A coreless motor in a toy quadcopter drives its rotor through one pair of gears. Design the small gear.

It sits on the motor's 1.0 mm steel shaft, which sticks out 3.5 mm and has a knurl standing 0.04 mm proud. The first 0.4 mm beyond the motor's face is taken up by a boss, and the housing floor lies 3.9 mm from the face.

The mating wheel is acetal: 60 teeth, module 0.3, 20° pressure angle, profile shift −0.45, tip radius 9.2 mm, root radius 8.49 mm. Its axis is 10.35 mm away. Its 2 mm face lies 1.2 to 3.2 mm from the motor's face and can float 0.2 mm nearer or 0.3 mm farther. The ratio must be 6.67 to 1.

Peak torque in flight is 1.05 mN·m, at up to 39,000 rpm, without lubrication by the owner. A blocked rotor raises the torque to 2.9 mN·m for up to 0.1 s, until the controller cuts the power. Four per craft make 1,200,000 a year.

The ratio fixes nine teeth. With so few, a standard 20° tooth would be cut away at its root. Avoiding that takes a profile shift of about 0.47. The shift of 0.45 comes close, and it cancels the wheel's −0.45, so the centres stay at 10.35 mm.

The peak load on a tooth in flight is small: 1.05 N·mm / 1.35 mm = 0.78 N. A blocked rotor raises it to 2.9 N·mm / 1.35 mm = 2.1 N. Even if one tooth takes all of that at its tip, 0.67 mm above a root 0.47 mm thick, the root sees 6 × 2.1 N × 0.67 mm / (1.9 mm × (0.47 mm)²) = 20 MPa, about half of what moist nylon bears before it yields. Moulded nylon carries it and runs well on an acetal wheel.

The gear is 2.7 mm long, so it covers the wheel's 2 mm face over nearly all of its float. The tip radius of 1.74 mm clears the wheel's root by 0.12 mm, and the root radius of 1.07 mm clears the wheel's tips by 0.08 mm.

The bore is 0.99 mm and must never come out over 1.00 mm, so that the knurl always bites. A small chamfer at the motor's end guides the shaft in. Teeth and bore lie in the same mould half to run true.

The part in FreeCAD (millimetres):

```python
"""Pinion. Z = 0 is its end away from the motor, 3.4 mm from the motor's face; Z points toward the motor."""

import math
import FreeCAD as App
import Part
from FreeCAD import Vector

MODULE = 0.3
PINION_TEETH = 9
SHIFT = 0.45
PINION_BACKLASH = 0.01
PINION_H = 2.7
PINION_TIP_R = 1.74
PINION_ROOT_R = 1.07
MOTOR_SHAFT_D = 1.0
PINION_BORE = 0.99


def way(bearing):
    """A unit vector from its bearing in plan."""
    angle = math.radians(bearing)
    return Vector(math.cos(angle), math.sin(angle), 0)


def gear_outline(teeth, shift, backlash, tip, root):
    """Involute teeth of 20 degrees, with one tooth on +X."""
    pressure = math.radians(20)
    base = MODULE * teeth / 2 * math.cos(pressure)
    involute = lambda angle: math.tan(angle) - angle
    half = (math.pi / 2 + 2 * shift * math.tan(pressure) - backlash / MODULE) / teeth + involute(pressure)
    radii = [max(root, base) + (tip - max(root, base)) * (k / 4) ** 1.5 for k in range(5)]
    radii = [root, *radii] if root < base else radii
    flank = [(r, math.degrees(half - involute(math.acos(min(base / r, 1))))) for r in radii]
    edges = []
    for tooth in range(teeth):
        middle = 360 * tooth / teeth
        rising, falling = ([way(middle + side * angle) * r for r, angle in flank] for side in (-1, 1))
        for points in (rising, falling):
            spline = Part.BSplineCurve()
            spline.interpolate(points)
            edges.append(spline.toShape())
            if points is rising:
                edges.append(Part.Arc(rising[-1], way(middle) * tip, falling[-1]).toShape())
        edges.append(Part.Arc(falling[0], way(middle + 180 / teeth) * root, way(middle + 360 / teeth - flank[0][1]) * root).toShape())
    return Part.Face(Part.Wire(edges))


pinion = gear_outline(PINION_TEETH, SHIFT, PINION_BACKLASH, PINION_TIP_R, PINION_ROOT_R).extrude(Vector(0, 0, PINION_H))
pinion = pinion.cut(Part.makeCylinder(PINION_BORE / 2, PINION_H))
pinion = pinion.cut(Part.makeCone(PINION_BORE / 2, MOTOR_SHAFT_D / 2 + 0.1, 0.3, Vector(0, 0, PINION_H - 0.3)))

result = pinion
Part.show(result)
```
